One M5 screw has to clamp a neutral wire of 8 to 38 mm2 and, beside it, an 8 mm2 earth wire. Please design the piece between screw head and wires. The wires run along y.

Datum: the cast seat's flat middle, at the screw's axis. From x ±4 the seat falls outward at 12 degrees; the left side lies 1.2 deeper. Teeth stand 0.7 above it. Ribs rise at both sides, inner faces at x ±11.6, from y -11 to 11. Beyond their ends are ledges, 3 below the datum, from x 11.6 to 14.4 and out to y ±15.

The screw pushes with 3 kN under a 9.5 mm head. Either wire may be missing: a lone neutral must still be gripped, down to 3.7 mm across. The piece must not turn with the screw. Outdoors; 50,000 a year.

Two wires of different thickness need a clamp that tilts. This one is an arch with a rounded ridge, on which it rocks under the screw's head until it bears on both wires, or on one wire and the far ledge. The hole is 5.5 wide, lengthened to 6 across the ridge, to allow the tilt.

Its flanks fall at 12 degrees like the seat. At rest they leave 2.7 mm on the left and 1.5 on the right, less than the thinnest wire's 3.7, so that wire is always squeezed.

Notches 22.6 long fit round the 22 mm ribs and stop it turning. The ears beyond them reach 6 below the ridge's underside and stand on the ledges when the clamp is empty.

It is 2 mm C45 steel, stamped and arched soft, then hardened so that 3 kN on its ridge does not flatten it, and nickel plated.

The model, in CadQuery:

```python
"""Saddle. It rocks on its ridge under the screw's head until it bears on both wires, or on one wire and the far ledge.
Origin: the ridge's underside at the screw's axis, 3 above the seat's flat middle when the clamp is empty."""

from math import cos, radians, sin
import cadquery as cq

RIB_X = 13
RIB_L = 22
PLAY = 0.3
SADDLE_L = 30.5
SADDLE_BENDS = [(6, 12, 5.5), (6, 16, 2.4), (3, 35, 2)]  # half the ridge, shoulder and ear: radius, angle and the straight after it
SADDLE_T = 2
SADDLE_SLOT = 6
NEUTRAL_SCREW = (5, 0.8, 20)
CLEARANCE = 0.5
SADDLE_HOLE = NEUTRAL_SCREW[0] + CLEARANCE
RIB_ROOM = RIB_L + 2 * PLAY


def step(point, slope, out, along=0):
    """Point moved out from the strip and along it, where the strip falls at the given slope."""
    s, c = sin(radians(slope)), cos(radians(slope))
    return point[0] + out * s + along * c, point[1] + out * c - along * s


def saddle_section():
    """Half the arch, from the ridge to the end of an ear, and the centre and first slope of the ear's bend."""
    bends, end, slope = [], (0, 0), 0
    for radius, angle, straight in SADDLE_BENDS:
        centre = step(end, slope, -radius)
        bends.append((centre, radius, slope, slope + angle, straight))
        slope += angle
        end = step(centre, slope, radius, straight)

    section = cq.Workplane("XZ").moveTo(0, SADDLE_T)
    for centre, radius, first, last, straight in bends:  # top
        outside = radius + SADDLE_T
        section = section.threePointArc(
            step(centre, (first + last) / 2, outside), step(centre, last, outside)
        ).lineTo(*step(centre, last, outside, straight))
    section = section.lineTo(*end)
    for centre, radius, first, last, _ in reversed(bends):  # underside
        section = section.lineTo(*step(centre, last, radius)).threePointArc(
            step(centre, (first + last) / 2, radius), step(centre, first, radius)
        )
    return section.close(), bends[-1][0], bends[-1][2]


section, ear, slope = saddle_section()
waist = step(ear, slope, SADDLE_BENDS[-1][0] + SADDLE_T / 2, -PLAY)

# notches for the ribs
notch = cq.Workplane(
    cq.Plane(
        origin=(waist[0], 0, waist[1]),
        xDir=(0, 1, 0),
        normal=(cos(radians(slope)), 0, -sin(radians(slope))),
    )
).box(RIB_ROOM, RIB_X, RIB_X, centered=(True, True, False))

slot = cq.Workplane("XY").slot2D(SADDLE_SLOT, SADDLE_HOLE).extrude(SADDLE_T, both=True)

saddle = (
    section.extrude(SADDLE_L / 2, both=True)
    .cut(notch)
    .mirror("YZ", union=True)
    .cut(slot)
)

result = saddle
```
